The front half of a dispenser's sliding handle shows the dose scale and carries its adjustable stop. Heights are from the lower end, depths forward from the axis. It meets the rear half in the plane through the axis, along 105 mm. The rear half's Ø34 neck has a Ø36.6 foot, topped at 104 mm, which both halves carry. A Ø16 tube passes the lower end, and a Ø27.5 guide ring slides inside.

The pointer bears at depth 16.4 mm and moves from 11 mm (1 ml) to 67.6 mm (0.1 ml), 1.258 mm per 0.02 ml. Its 4.2 mm wide tongues reach 4.7 mm below it and 8.7 mm above, with 0.3 mm of overrun. Behind the wall, a segment 13.6 mm wide with four 0.45 mm teeth of that pitch, 10 mm wide, is clamped to the pointer and takes 30 N lifts. Autoclaved at 121 °C; 20,000 a year.

The wall is clamped between pointer and segment, so it is both scale and lock. Inside it has a scalloped track with one scallop per 0.02 ml, so the 30 N is held by teeth as well as friction. Two smooth rails flank the track at depth 13.9 mm; the loosened segment slides on them, clear of the scallops.

A slot 4.4 mm wide, from 6 to 76.6 mm, guides the tongues, and its ends stop the setting 0.3 mm beyond each end of the scale. The 46 scale lines are moulded 0.25 mm deep on the facet beside it, every fifth one longer, so they cannot wash off.

The shell is PP with 2 mm walls, six-sided below and flaring to Ø43.2 at the top. It is injection moulded toward the front: the cavity forms the scale, the core the track, and they meet in the slot. Laps along both edges line up the weld to the rear half, and the roof is recessed to sit on the neck's foot.

The part in CadQuery (millimetres):

```python
"""Sleeve front."""

import cadquery as cq
from math import atan2, degrees, pi, radians, tan

WALL = 2
DRAFT_ANGLE = 0.7
DRAFT = tan(radians(DRAFT_ANGLE))
BORE = 4.5
STROKE = round(1000 / (pi * BORE**2 / 4), 1)
DIVISION, DIVISIONS = STROKE / 50, 45  # 0.02 ml each
SETTING = DIVISIONS * DIVISION
JACKET_D = 16
SLEEVE_H = 105
FLARE_Z = 90
FLARE_D = 43.2
CROWN, CREASE, SHOULDER, FLANK = (0, -16.6), (8.6, -16), (16.6, -3.6), (17.6, 0)
LAND_Y, FOOT_PLAY = -16.4, 0.15
TRACK_Y, TRACK_W, TOOTH_H, RAIL_Y, RAIL_W = -14.4, 10.4, 0.45, -13.9, 14  # scallops between two smooth rails
SLOT_W, SLOT_ARCH, POINTER_Z = 4.4, 0.4, 11
TICK_W, TICK_DEEP, TICK_SHORT, TICK_LONG = 0.35, 0.25, 4.5, 9.5
MOUNT_THREAD = 34
MOUNT_NECK = 8
NECK_FOOT_D = 36.6
SEGMENT_TEETH = 4
TONGUE_DOWN = 4.7
TONGUE_UP = 8.7
OVERRUN = 0.3


def rod(d, start, end):
    return cq.Workplane("XY", origin=(0, 0, start)).circle(d / 2).extrude(end - start)


def bar(xs, ys, zs):
    size = [abs(b - a) for a, b in (xs, ys, zs)]
    return cq.Workplane("XY").box(*size, centered=False).translate((min(xs), min(ys), min(zs)))


def between(low, high, reach=30):
    """The room between two levels that close in toward front and rear: draft for pieces that part at y = 0."""
    drop = reach * DRAFT
    return (
        cq.Workplane("YZ")
        .polyline([(-reach, low + drop), (0, low), (reach, low + drop), (reach, high - drop), (0, high), (-reach, high - drop)])
        .close()
        .extrude(reach, both=True)
    )


def sleeve_section(z, inset=0, flare=0):
    """Six-sided with a crowned front and back; at flare 1 it has become the circle at the top."""
    facet = ((CREASE[0] + SHOULDER[0]) / 2, (CREASE[1] + SHOULDER[1]) / 2)
    quarter = [cq.Vector(*p) for p in (CROWN, CREASE, facet, SHOULDER, FLANK)]
    quarter = [p * ((1 - inset / 16) * (1 - flare)) + p.normalized() * ((FLARE_D / 2 - inset) * flare) for p in quarter]
    half = [(p.x, p.y) for p in quarter] + [(p.x, -p.y) for p in quarter[-2:0:-1]]
    points = half + [(-x, -y) for x, y in half]
    outline = cq.Workplane("XY", origin=(0, 0, z)).moveTo(*points[-1])
    for k in range(0, 16, 2):
        b, c = points[k], points[k + 1]
        outline = outline.threePointArc(b, c) if flare or k % 4 == 0 else outline.lineTo(*c)
    return outline.close()


def sleeve_form(inset):
    flared = [sleeve_section(FLARE_Z + (SLEEVE_H - FLARE_Z) * k / 3, inset, flare).val() for k, flare in enumerate((0, 0.19, 0.59, 1))]
    form = sleeve_section(6, inset).extrude(FLARE_Z - 6).union(cq.Solid.makeLoft(flared))
    if inset:
        form = form.union(sleeve_section(inset, inset).extrude(6 - inset))
    else:
        foot = [sleeve_section(0, 0.3).val(), sleeve_section(1, -0.3).val(), sleeve_section(6).val()]
        form = form.union(cq.Solid.makeLoft(foot, True))
    return form.intersect(between(inset, SLEEVE_H - inset))


def sleeve_shell():
    return sleeve_form(0).cut(sleeve_form(WALL)).cut(rod(JACKET_D + 2 * FOOT_PLAY, 0, 3))


def sleeve_neck():
    """Whole, on the rear shell; its foot is welded under the front shell's roof, so both carry it."""
    foot = rod(NECK_FOOT_D, SLEEVE_H - 3, SLEEVE_H).intersect(between(0, SLEEVE_H - WALL / 2))
    return rod(MOUNT_THREAD, SLEEVE_H - 3, SLEEVE_H + MOUNT_NECK).union(foot).cut(between(0, SLEEVE_H - WALL))


def weld_lap(side):
    """A shear joint, as welded: the lap's outer face is fused to the rear shell."""
    return bar((side * 15.5, side * 16.4), (0, 1.2), (7, FLARE_Z - 1))


def scallops(first, count, root):
    """The track's teeth, one to a division, as (y, z) corners."""
    return [(root + TOOTH_H * (k % 2), first + k * DIVISION / 2) for k in range(2 * count + 1)]


slot = (POINTER_Z - TONGUE_DOWN - OVERRUN, POINTER_Z + SETTING + TONGUE_UP + OVERRUN)

# front half, with its laps and the rails
shell = (
    sleeve_shell()
    .intersect(bar((-30, 30), (-30, 0), (-1, SLEEVE_H + 1)))
    .union(weld_lap(1))
    .union(weld_lap(-1))
    .cut(sleeve_neck())
    .union(bar((-RAIL_W / 2, RAIL_W / 2), (RAIL_Y, TRACK_Y - 1), (1, FLARE_Z)))
)

# toothed track
track = scallops(POINTER_Z - (SEGMENT_TEETH + 1) * DIVISION / 2, DIVISIONS + SEGMENT_TEETH + 1, TRACK_Y)
shell = shell.cut(
    cq.Workplane("YZ")
    .polyline(track + [(RAIL_Y, track[-1][1] + DIVISION / 2), (RAIL_Y, track[0][1] - DIVISION / 2)])
    .close()
    .extrude(TRACK_W / 2, both=True)
)

# flat land and the slot through it
shell = shell.cut(bar((-CREASE[0], CREASE[0]), (LAND_Y, LAND_Y - 1), (0, slot[1] + SLOT_ARCH)))
shell = shell.cut(
    cq.Workplane("XZ")
    .moveTo(SLOT_W / 2, slot[1])
    .lineTo(SLOT_W / 2, slot[0])
    .lineTo(-SLOT_W / 2, slot[0])
    .lineTo(-SLOT_W / 2, slot[1])
    .threePointArc((0, slot[1] + SLOT_ARCH), (SLOT_W / 2, slot[1]))
    .close()
    .extrude(1 - LAND_Y)
)

# scale beside the crease
along = degrees(atan2(SHOULDER[1] - CREASE[1], CREASE[0] - SHOULDER[0]))
ticks = [
    bar((-1, TICK_SHORT if k % 5 else TICK_LONG), (-TICK_DEEP, 1), (-TICK_W / 2, TICK_W / 2))
    .rotate((0, 0, 0), (0, 0, 1), along)
    .translate((-CREASE[0], CREASE[1], POINTER_Z + k * DIVISION))
    .val()
    for k in range(DIVISIONS + 1)
]
shell = shell.cut(cq.Compound.makeCompound(ticks))

result = shell
```
